- Closes a mini servo's gear room and fixes it to its tray; gears reach x=13.53 and z=27.1.
- Datum: case bottom z=0, x from mid-length to the output, all axes at y=0.
- Middle case: seam at z=19.4, outline 29.2 × 13.9; its rim rises 0.8 inside.
- Tray face at z=19.4; grommets 35.4 apart need Ø4.6 holes, entered by 3.2 slots.
- Output shaft, Ø6, at x=8.3: bearing Ø10 at z=27.3–29.8, up to 210 N sideways; O-ring of 0.6 cord centred at z=30.25. Stay below z=31.3, under the horn.
- Pin bush Ø2.5 at x=1.1, z=27.2–29.2; its pin ends at z=29.6.
- Flanged bush Ø2.5 at x=−5.4, z=23.9–24.9, flange Ø3.2 in its lowest 0.2; the journal ends at z=25.2.
- Four 1.5 mm thread-forming screws from below at x=±12.95, y=±5.3, tips at z=26.3.
- Label 13.3 × 10.2 × 0.1 on top, flush.
- −10 to 50 °C, dust, splashes; 50,000 a year.

The horn's pull enters at the upper bearing and leaves at the tray, so seat and ears belong in one piece. It is injection moulded in PA6-GF30, parted under the ears, with all three axes on pins in the same core. That keeps their spacing independent of how the mould halves meet.

The roof is low only at its edges and corners. The shoulder is at 28.8, a crown at 30.6 covers bearing and pin and runs on to x=−12.4 as a bed for the label, and a small boss round the shaft reaches 31. Pockets under the crown keep most walls near 0.8, so they don't sink. Beside the bearing they run on round its seat, 0.8 clear of it: the crown's to x=4.9, the shoulder's to 5.7. If they stopped at 3.15 and 4.1, the plastic at x=4.3, y=±4.7 would be 2.3 thick; it could sink there and pull the seat out of round. About 1.6 is left at the pockets' ends, close to the 1.5 along the seat's sides. The ends are blunt, as a pocket run out to a point would need a knife edge on the core, which glass-filled plastic soon wears.

The bush at x=−5.4 sits far below the roof. Its boss hangs down 5.6, and a cross rib ties it to both side walls against the gear's side load.

The 7 mm gland squeezes the O-ring by 0.1 of its 0.6 cord, and the bearing shuts it in. The screws cut into 1.2 pilots in the corner posts, with 0.95 of plastic round them.

The model, in CadQuery:

```python
"""Top cover."""

import cadquery as cq
from math import radians, tan

CASE_L, CASE_W, CASE_H = 29.2, 13.9, 31
CORNER_R = 0.7
EDGE_R = 0.2
TOP_SEAM = 19.4
SHOULDER_Z, CROWN_Z = 28.8, 30.6
CROWN_R, CROWN_SLOPE, CROWN_EDGE_R = 6, 9, 0.4
RAMP_FOOT_X, RAMP_TOP_X = -14.1, -12.4
BOSS_D = 9
EAR_SPAN, EAR_T, EAR_R, EAR_BLEND_R = 40, 2.3, 2, 0.4
EAR_PITCH, EAR_HOLE_D, EAR_SLOT = 35.4, 4.6, 3.2  # for a tray opening of 30.7 x 14.4
LABEL_L, LABEL_W, LABEL_T, LABEL_R, LABEL_X = 13.3, 10.2, 0.1, 0.5, -4.6
LABEL_MARGIN = 0.1  # of its recess
WALL, DRAFT = 0.8, 0.5
RIM_PLAY = 0.1
PRESS = 0.03
LEAD_IN, FLARE, INSIDE_R = 0.3, 0.15, 0.3  # a seat's mouth: depth and widening on the radius; inside corners
SCREW_X = 12.95
SCREW_Y = 5.3
SCREW_HOLE_D = 1.7
PILOT_D = 1.2
PILOT_TOP_Z = 27
COVER_POST_R = 1.55
SCREWS = [(sx * SCREW_X, sy * SCREW_Y) for sx in (-1, 1) for sy in (-1, 1)]
OUTPUT_X = 8.3
SHAFT_HOLE_D = 6.2

SECOND_PINION_TEETH, SECOND_PINION_TOP_Z = 9, 23.75
THIRD_WHEEL_MODULE, THIRD_WHEEL_TEETH = 0.25, 43
THIRD_PINION_TEETH, THIRD_PINION_TOP_Z = 11, 27.1
OUTPUT_WHEEL_MODULE, OUTPUT_WHEEL_TEETH = 0.4, 25
CENTRE_X = OUTPUT_X - OUTPUT_WHEEL_MODULE * (THIRD_PINION_TEETH + OUTPUT_WHEEL_TEETH) / 2
SECOND_X = CENTRE_X - THIRD_WHEEL_MODULE * (SECOND_PINION_TEETH + THIRD_WHEEL_TEETH) / 2
END_PLAY, END_FLOAT = 0.05, 0.2  # under each gear; in all, along each axis
BUSH_D = 2.5
BUSH_PRESS = 0.02
PIN_BUSH_L = 2
JOURNAL_BUSH_L = 1
BUSH_FLANGE_T = 0.2
CENTRE_THRUST_Z = THIRD_PINION_TOP_Z + END_FLOAT - 2 * END_PLAY  # face of the upper bush
SECOND_THRUST_Z = SECOND_PINION_TOP_Z + END_FLOAT - END_PLAY
JOURNAL_Z = SECOND_THRUST_Z + JOURNAL_BUSH_L + LEAD_IN  # upper end of the second gear
PIN_BOSS_D = BUSH_D + 2 * WALL
COVER_BOSS_Z, COVER_RIB_Z = SECOND_THRUST_Z + BUSH_FLANGE_T, 24.6
PIN_RELIEF_D, PIN_ROOF_Z = 1.7, 29.9
BEARING_D, BEARING_W, BEARING_Z = 10, 2.5, 27.3
CEILING_Z = CROWN_Z - LABEL_T - WALL
RING_RELIEF_D, RING_RELIEF_H = 7.8, 0.1
GLAND_D = 7
GLAND_TOP_Z = 30.55


def lean(height):
    """How far a drafted wall leans in over that height."""
    return height * tan(radians(DRAFT))


def level(z, x=0, y=0):
    return cq.Workplane("XY", origin=(x, y, z))


def rounded(length, width, r):
    return cq.Sketch().rect(length, width).vertices().fillet(r)


def outline(inset, z, post_r):
    """The case's plan at height z, set in by inset, less the screw posts."""
    x, y = CASE_L / 2 - inset, CASE_W / 2 - inset
    px, py = SCREW_X - post_r, SCREW_Y - post_r
    return (
        level(z)
        .moveTo(-px, -y)
        .lineTo(px, -y)
        .lineTo(px, -SCREW_Y)
        .tangentArcPoint((SCREW_X, -py), relative=False)
        .lineTo(x, -py)
        .lineTo(x, py)
        .lineTo(SCREW_X, py)
        .tangentArcPoint((px, SCREW_Y), relative=False)
        .lineTo(px, y)
        .lineTo(-px, y)
        .lineTo(-px, SCREW_Y)
        .tangentArcPoint((-SCREW_X, py), relative=False)
        .lineTo(-x, py)
        .lineTo(-x, -py)
        .lineTo(-SCREW_X, -py)
        .tangentArcPoint((-px, -SCREW_Y), relative=False)
        .close()
    )


def turned(x, points):
    """A half section through (radius, z) points, revolved about the upright axis at x."""
    return (
        cq.Workplane("XZ", origin=(x, 0, 0))
        .polyline(points)
        .close()
        .revolve(360, (0, 0, 0), (0, 1, 0))
    )


def cone(x, y, z, r0, r1, height):
    return cq.Workplane(obj=cq.Solid.makeCone(r0, r1, height, cq.Vector(x, y, z)))


def bush_seat(x, mouth, floor):
    """The bore for a bush, with a lead-in at its mouth."""
    r = (BUSH_D - BUSH_PRESS) / 2
    return turned(x, [(0, mouth), (r + FLARE / 2, mouth), (r, mouth + FLARE), (r, floor), (0, floor)])


under_shoulder = SHOULDER_Z - WALL

# Shell and ears
cover = (
    level(TOP_SEAM)
    .placeSketch(rounded(CASE_L, CASE_W, CORNER_R))
    .extrude(SHOULDER_Z - TOP_SEAM, taper=DRAFT)
    .faces(">Z")
    .edges()
    .fillet(EDGE_R)
)
slot = (
    cq.Workplane("YZ", origin=(EAR_PITCH / 2, 0, TOP_SEAM))
    .polyline([
        (-EAR_SLOT / 2, 0),
        (EAR_SLOT / 2, 0),
        (EAR_SLOT / 2 + lean(EAR_T), EAR_T),
        (-EAR_SLOT / 2 - lean(EAR_T), EAR_T),
    ])
    .close()
    .extrude(EAR_HOLE_D)
)
notch = cone(EAR_PITCH / 2, 0, TOP_SEAM, EAR_HOLE_D / 2, EAR_HOLE_D / 2 + lean(EAR_T), EAR_T).union(slot)
ears = (
    level(TOP_SEAM)
    .placeSketch(rounded(EAR_SPAN, CASE_W, EAR_R))
    .extrude(EAR_T, taper=DRAFT)
    .cut(notch)
    .cut(notch.rotate((0, 0, 0), (0, 0, 1), 180))
    .faces(">Z")
    .edges()
    .fillet(EDGE_R)
)

# Blend from each ear up into the end wall
ear_top = TOP_SEAM + EAR_T
foot_x = CASE_L / 2 + EAR_BLEND_R
wall_x, wall_top_x = CASE_L / 2 - lean(EAR_T), CASE_L / 2 - lean(2 * EAR_T)
blends = (
    cq.Workplane("XZ")
    .polyline([
        (-foot_x, TOP_SEAM),
        (foot_x, TOP_SEAM),
        (foot_x, ear_top),
        (wall_x, ear_top),
        (wall_top_x, ear_top + EAR_T),
        (-wall_top_x, ear_top + EAR_T),
        (-wall_x, ear_top),
        (-foot_x, ear_top),
    ])
    .close()
    .extrude(CASE_W / 2 - CORNER_R, both=True)
    .edges(cq.selectors.BoxSelector((-CASE_L / 2, -1, ear_top - 0.1), (CASE_L / 2, 1, ear_top + 0.1)))
    .fillet(EAR_BLEND_R)
)
cover = cover.union(ears).union(blends)

# Raised crown with its ramp, and the boss round the shaft
ramp = (
    cq.Workplane("XZ")
    .polyline([
        (RAMP_FOOT_X, SHOULDER_Z),
        (RAMP_TOP_X, CROWN_Z),
        (-CASE_L, CROWN_Z),
        (-CASE_L, SHOULDER_Z),
    ])
    .close()
    .extrude(CASE_W, both=True)
)
crown = (
    level(SHOULDER_Z)
    .moveTo(OUTPUT_X, CROWN_R)
    .lineTo(-CASE_L / 2, CROWN_R)
    .lineTo(-CASE_L / 2, -CROWN_R)
    .lineTo(OUTPUT_X, -CROWN_R)
    .threePointArc((OUTPUT_X + CROWN_R, 0), (OUTPUT_X, CROWN_R))
    .close()
    .extrude(CROWN_Z - SHOULDER_Z, taper=CROWN_SLOPE)
    .cut(ramp)
    .edges()
    .filter(lambda e: e.Center().z > SHOULDER_Z + EDGE_R)
    .fillet(CROWN_EDGE_R)
)
boss = level(CROWN_Z, OUTPUT_X).circle(BOSS_D / 2).extrude(CASE_H - CROWN_Z)
cover = cover.union(crown).union(boss).faces(">Z").edges().fillet(EDGE_R)

# Recess for the label
label = rounded(LABEL_L + 2 * LABEL_MARGIN, LABEL_W + 2 * LABEL_MARGIN, LABEL_R + LABEL_MARGIN)
skin = cover.cut(level(CROWN_Z, LABEL_X).placeSketch(label).extrude(-LABEL_T))

# Gear room
cover = skin.cut(outline(WALL, TOP_SEAM, COVER_POST_R).extrude(BEARING_Z - TOP_SEAM, taper=DRAFT))

# Pocket under shoulder and crown, beside the seats of bearing and centre pin; both run on round the bearing's, so that no thick lump sinks there
inset = WALL + RIM_PLAY
pockets = (
    (CASE_W / 2 - inset, inset - CASE_L / 2, OUTPUT_X - BEARING_D / 2 + 3 * WALL, under_shoulder),
    (CROWN_R - WALL - INSIDE_R, RAMP_TOP_X + CROWN_EDGE_R, OUTPUT_X - BEARING_D / 2 + 2 * WALL, CEILING_Z),
)
for half_w, x0, x1, z1 in pockets:
    plan = (
        cq.Sketch()
        .push([((x0 + x1) / 2, 0)])
        .rect(x1 - x0, 2 * half_w)
        .reset()
        .face(outline(inset, 0, COVER_POST_R + RIM_PLAY).val(), mode="i")
        .push([(OUTPUT_X, 0)])
        .circle(BEARING_D / 2 + WALL, mode="s")
        .reset()
        .push([(CENTRE_X + PIN_BOSS_D / 2, 0)])
        .slot(PIN_BOSS_D, PIN_BOSS_D, mode="s")
        .reset()
        .clean()
    )
    cover = cover.cut(level(BEARING_Z).placeSketch(plan).extrude(z1 - BEARING_Z, taper=DRAFT))

# Boss of the second gear, tied to the side walls by a rib
boss_h, rib_h = CEILING_Z - COVER_BOSS_Z, CEILING_Z - COVER_RIB_Z
cover = cover.union(cone(SECOND_X, 0, COVER_BOSS_Z, PIN_BOSS_D / 2, PIN_BOSS_D / 2 + lean(boss_h), boss_h))
rib = (
    cq.Workplane("XZ", origin=(SECOND_X, 0, COVER_RIB_Z))
    .polyline([
        (-WALL / 2, 0),
        (WALL / 2, 0),
        (WALL / 2 + lean(rib_h), rib_h),
        (-WALL / 2 - lean(rib_h), rib_h),
    ])
    .close()
    .extrude(CASE_W / 2, both=True)
)
cover = cover.union(rib.intersect(skin))

# Bearing seat, O-ring gland and shaft hole
seat_r, seat_z = (BEARING_D - PRESS) / 2, BEARING_Z + BEARING_W
cover = cover.cut(turned(OUTPUT_X, [
    (0, BEARING_Z), (seat_r + FLARE, BEARING_Z), (seat_r, BEARING_Z + LEAD_IN), (seat_r, seat_z),
    (RING_RELIEF_D / 2, seat_z), (RING_RELIEF_D / 2, seat_z + RING_RELIEF_H), (GLAND_D / 2, seat_z + RING_RELIEF_H),
    (GLAND_D / 2, GLAND_TOP_Z), (SHAFT_HOLE_D / 2, GLAND_TOP_Z), (SHAFT_HOLE_D / 2, CASE_H), (0, CASE_H)]))

# Seats of the bushes, with room beyond them for pin and journal, and screw pilots
core_r, depth = (BUSH_D - BUSH_PRESS) / 2, CEILING_Z - JOURNAL_Z
cover = (
    cover
    .cut(bush_seat(CENTRE_X, BEARING_Z, CENTRE_THRUST_Z + PIN_BUSH_L))
    .cut(level(PIN_ROOF_Z, CENTRE_X).circle(PIN_RELIEF_D / 2).extrude(-PIN_BUSH_L))
    .cut(bush_seat(SECOND_X, COVER_BOSS_Z, JOURNAL_Z))
    .cut(cone(SECOND_X, 0, JOURNAL_Z, core_r, core_r - lean(depth), depth))
    .cut(level(TOP_SEAM).pushPoints(SCREWS).circle(PILOT_D / 2).extrude(PILOT_TOP_Z - TOP_SEAM))
)
for x, y in SCREWS:
    cover = cover.cut(cone(x, y, TOP_SEAM, SCREW_HOLE_D / 2, PILOT_D / 2, 2 * LEAD_IN))

result = cover
```
